The radiator of a flying sprayer hangs in free air behind the frame, carried by a left and a right support. Distances are aft from the support's front screw.

- Frame: flat underside of a 2 mm plate that ends at 52 mm; M4 screws come down through it at 0 and 33 mm and project 10 mm
- Radiator: two M4 threads in its top, at 80 and 210 mm, in the same line; its centre of mass is at 182 mm
- The finned core begins 8 mm inboard of that line and must stay uncovered
- Radiator with coolant 1.6 kg; three times its weight in a heavy landing
- 200 a year, with no left and right versions if possible

All four screws lie in one line, so a straight bar is enough: 6061-T6 flat, 8 mm wide and 12 high, sawn to 228 mm. It stands on edge because the load bends it downward. Half its width is 4 mm, which leaves 4 mm to the core.

In a heavy landing each rail carries 24 N, most of it at the far screw. At the frame's rear screw that makes 3.5 N m. With the 4 mm hole taken off, the section there has 96 mm³, so 36 MPa.

The two front holes are tapped M4 through the bar and take the frame's screws. The two rear ones are 4.5 mm clearance holes, through which screws go down into the radiator.

All holes run straight through on the centreline, so one drilling jig serves and the same rail fits either side.

CAD program (CadQuery, mm):

```python
"""Radiator rail."""

import cadquery as cq

CLEAR = {3: 3.4, 4: 4.5, 5: 5.5, 6: 6.6}
RAIL = (8, 12)
RAIL_ENDS = (242, 470)
RAIL_BELLY_Y = (250, 283)
RAIL_RADIATOR_Y = (330, 460)


def make_radiator_rail():
    """Lies along y, which runs aft, its front screw at y = 250 and its top on z = 0"""
    rail = (
        cq.Workplane("XY")
        .center(0, sum(RAIL_ENDS) / 2)
        .rect(RAIL[0], RAIL_ENDS[1] - RAIL_ENDS[0])
        .extrude(-RAIL[1])
    )
    for row, diameter in ((RAIL_BELLY_Y, 4), (RAIL_RADIATOR_Y, CLEAR[4])):
        bores = (
            cq.Workplane("XY")
            .pushPoints([(0, y) for y in row])
            .circle(diameter / 2)
            .extrude(-RAIL[1])
        )
        rail = rail.cut(bores)
    return rail


result = make_radiator_rail()
```
